Inside a robot's wrist, a hollow shaft carries drive from a spur gear to a mitre gear while another shaft, 12 mm thick, turns inside it. Measured from the spur gear's end, that gear sits at 0 to 20 mm, a needle bearing without inner ring (30 × 37 mm) at 30 to 46, a 30 × 55 × 13 mm ball bearing at 251 to 264, and the mitre gear at 303 to 323. Both gears have plain bores of 29.93 mm. A needle bearing of 18 mm outside diameter supports the inner shaft at 311 to 323. The surrounding bore is 37 mm up to 142 mm and at least 44 mm beyond. Peak torque is 75 N·m at up to 1,450 rpm; ten are needed a year.

The needles roll directly on this shaft, so it needs a surface as hard as a bearing ring. That points to 100Cr6, turned from hollow bar, induction-hardened at the raceway and ground on its seats.

The outside is 30 mm for all seats, with one collar of 36 mm from 264 to 303 mm. The ball bearing stops against one end of the collar and the mitre gear against the other, so neither needs a spacer.

The bore is 16 mm, which leaves 2 mm round the inner shaft, and opens to 18.03 mm over the last 12 mm for its bearing. Torsion is only about 16 MPa there.

The gears are shrunk on with 0.07 mm of excess. The spur gear's seat then holds about 168 MPa × 0.12 × π × 30² × 20 / 2 = 570 N·m, so no keyway has to weaken the thin wall. The mitre gear's grip, though, squeezes the bearing's seat inside it by about 0.03 mm, enough to jam the inner shaft's needles if the seat started at 18 mm. So it is finished 0.03 mm larger than its bearing's usual fit, and the bearing is pressed in only after the gear has closed the seat to 18 mm.

The model, in FreeCAD:

```python
"""A5 tube."""

import FreeCAD as App
import Part
from FreeCAD import Vector

TUBE_BEARING_X = -88
WHEEL_X = {"A4": -322, "A5": -352}
LARGE_MITRE = (2, 36, 29, 49, 30)
MITRE_SQUEEZE = 0.03  # the shrunk mitre gear closes the needle bearing's seat by this much
TUBE_L = -LARGE_MITRE[2] - WHEEL_X["A5"]

# steps of (diameter, z at its end), from z = 0 up
OUTSIDE = ((30, TUBE_BEARING_X - WHEEL_X["A5"]), (36, -LARGE_MITRE[3] - WHEEL_X["A5"]), (30, TUBE_L))
INSIDE = ((16, TUBE_L - 12), (18 + MITRE_SQUEEZE, TUBE_L))
EDGE = 0.5


def stepped(steps, edge, out=1):
    """The (r, z) line of a row of steps, with every outer corner chamfered; out is -1 in a bore."""
    points, z0 = [], 0
    for k, (d, z1) in enumerate(steps):
        r = d / 2
        before = out * (r - steps[k - 1][0] / 2) if k else 2 * edge
        after = out * (r - steps[k + 1][0] / 2) if k + 1 < len(steps) else 2 * edge
        c0, c1 = (min(edge, max(rise, 0) / 2) for rise in (before, after))
        points += [(r - out * c0, z0), (r, z0 + c0), (r, z1 - c1), (r - out * c1, z1)]
        z0 = z1
    return list(dict.fromkeys(points))


def turn(outside, inside, edge):
    """Revolves a round piece."""
    points = stepped(outside, edge) + stepped(inside, edge, -1)[::-1]
    profile = Part.makePolygon([Vector(r, 0, z) for r, z in points + points[:1]])
    return Part.Face(profile).revolve(Vector(0, 0, 0), Vector(0, 0, 1), 360)


result = turn(OUTSIDE, INSIDE, EDGE)
Part.show(result)
```
